This is the rear wall of a four-sided parts bin that narrows toward a vibrating trough. The bin holds about 3 litres of small, hard parts, up to 10 kg, tipped in from above.

Heights are from the bench; x runs forward from the column's rear edge.

The side walls' inner faces are 254 mm apart from the rim at 276 down to 238. They then close in to 107 mm apart at 187, and run straight down. At the rim the bin may reach back to x = -130.

Below, the mouth hangs inside the trough without touching it. The trough's rear wall has its inner face at x = -111.5 and its top at 178. Its sloping floor is at 165 just under this wall. It moves 0.5 mm each way. Parts from 4 mm thick must not escape.

Nothing may catch or rust. 100 a year.

Parts rub this wall all day, so I use bare stainless 304, 1.5 mm thick. It is laser-cut, folded twice, and welded to the side walls.

The upper band stands upright with its outer face at x = -130. From 238 to 187 the wall slopes in by 23 mm over 51 mm, which is 66 degrees above level, steep enough for parts to slide. Below that it is upright again, with its outer face at x = -107. That leaves 4.5 mm to the trough's rear wall, against 0.5 mm of movement.

The lower edge is at 169. It lies 9 mm inside the trough's top and 4 mm above the sloping floor, so the trough swings free, and a 4 mm part that works into the gap is still held by the trough's walls.

The ends follow the side walls' inner faces from 254 to 107 mm. Edges meet at the corners there, which gives the weld an open seam.

The model, in CadQuery:

```python
"""Bin rear."""

import math
import cadquery as cq

WIDTH = 300
SIDE_T = 20
OUTER = WIDTH / 2
INNER = OUTER - SIDE_T
SHEET_T, SEAM = 1.5, 0.1
BIN_X = -130
BIN_TOP = 276
BIN_KNEE = 238
NECK_X, NECK_Y, NECK_TOP, NECK_FOOT = -107, 55, 187, 169
SHIM_T = 1.5
BIN_Y = INNER - SHIM_T

t = SHEET_T
rim, neck = BIN_Y - SHEET_T, NECK_Y - SHEET_T
run, drop = NECK_X - BIN_X, BIN_KNEE - NECK_TOP
angle, slope = math.degrees(math.atan2(run, drop)), math.hypot(run, drop)
inside, outside = t * math.tan(math.radians(angle / 2)), 2 * t * math.tan(math.radians(angle / 2))


def edge(s):
    """Half the width of the wall, s down its slope."""
    return rim + (neck - rim) * s / slope - SEAM


band, upper, lower, foot = edge(0), edge(inside), edge(slope - outside), edge(slope)
knee = BIN_KNEE + inside
neck_bend = NECK_TOP - outside

# upright flange up to the rim
rim_flange = (
    cq.Workplane("YZ", origin=(BIN_X, 0, 0))
    .polyline([
        (-upper, knee), (upper, knee), (band, knee + 3),
        (band, BIN_TOP), (-band, BIN_TOP), (-band, knee + 3),
    ])
    .close()
    .extrude(t)
)

knee_bend = (
    cq.Workplane("XY", origin=(BIN_X, 0, knee))
    .center(t / 2, 0)
    .rect(t, 2 * upper)
    .revolve(angle, (1.5 * t, 0), (1.5 * t, -1))
)

# sloping flange, measured from the corner where the outer faces would meet
a = math.radians(angle)
slope_plane = cq.Plane(
    origin=(BIN_X, 0, BIN_KNEE - inside),
    xDir=(0, 1, 0),
    normal=(math.cos(a), 0, math.sin(a)),
)
slope_flange = (
    cq.Workplane(slope_plane)
    .polyline([
        (-upper, -outside), (upper, -outside),
        (lower, inside - slope), (-lower, inside - slope),
    ])
    .close()
    .extrude(t)
)

foot_bend = (
    cq.Workplane("XY", origin=(NECK_X, 0, neck_bend))
    .center(t / 2, 0)
    .rect(t, 2 * foot)
    .revolve(angle, (-1.5 * t, 0), (-1.5 * t, -1))
)

# upright flange down to the foot of the neck
neck_flange = (
    cq.Workplane("YZ", origin=(NECK_X, 0, 0))
    .polyline([(-foot, NECK_FOOT), (foot, NECK_FOOT), (foot, neck_bend), (-foot, neck_bend)])
    .close()
    .extrude(t)
)

result = rim_flange.union(knee_bend).union(slope_flange).union(foot_bend).union(neck_flange)
```
